A rack case has a fixed front cover and a rear cover that drops on 9 mm behind its final place and then slides forward, and this piece, carried under the rear cover, must find its way below the front cover and keep the two level at the seam. Take the front cover's rear edge and the common underside of both covers as datum: when shut, the rear cover starts 0.3 mm behind that edge, disk cages end 10 mm ahead of it, trays below reach up to 2.15 mm under the datum, and from 8.3 mm behind the edge a frame reaches up to 1.2 mm under it. The side walls are 438 mm apart, the only load is the hand that slides the cover, and 2,000 pieces a year are wanted.

A plain strip of 0.8 mm galvanised steel, 400 mm long, does this. It lies flat against the rear cover's underside, which leaves 0.4 mm over the frame, and 17.7 mm of its width is there for spot welds.

It reaches 8.6 mm ahead of the front cover's edge. With the cover 9 mm back, the tip is still 0.4 mm behind the front cover, so the cover can drop straight down. The first 5 mm are bent down by 0.9 mm, so the tip starts below the front cover's edge and rides in under it. The 3.5 mm behind the bend then lie flat and hold the seam level. The tip's lowest point is 1.7 mm under the datum, 0.45 mm above the trays.

The outline is a rectangle, so a laser cuts it without a tool, and the brake makes the one shallow bend.

The part in OpenSCAD (millimetres):

```openscad
// Cover tongue, drawn in its place in the case: the front cover's rear edge lies at y = 170, the covers' underside at z = 175.35, and y runs to the rear.

$fn = 96;

HEIGHT = 176.15;
SHEET = 0.8;
ROOF = HEIGHT - SHEET;
COVER_SEAM = 170;

TONGUE_L = 400;
TONGUE_YS = [COVER_SEAM - 8.5, COVER_SEAM - 3.5, COVER_SEAM + 18];

tip = TONGUE_YS[0];
knee = TONGUE_YS[1];
back = TONGUE_YS[2];
under = ROOF - SHEET;
slope = atan2(0.9, knee - tip);
bend_centre = [knee + SHEET * tan(slope / 2), under - SHEET];

function arc(centre, r, start, end) =
    let (steps = ceil($fn * abs(end - start) / 360))
    [for (i = [0 : steps])
        let (a = start + (end - start) * i / steps)
        centre + r * [cos(a), sin(a)]];

module tongue() {
    rotate([90, 0, 90])
        linear_extrude(TONGUE_L, center = true)
            polygon(concat(
                [[tip, under - 0.9]],
                // the bend: inside radius below, one sheet more on top
                arc(bend_centre, SHEET, 90 + slope, 90),
                [[back, under], [back, ROOF]],
                arc(bend_centre, 2 * SHEET, 90, 90 + slope),
                [[tip - SHEET * sin(slope), under - 0.9 + SHEET * cos(slope)]]
            ));
}

tongue();
```
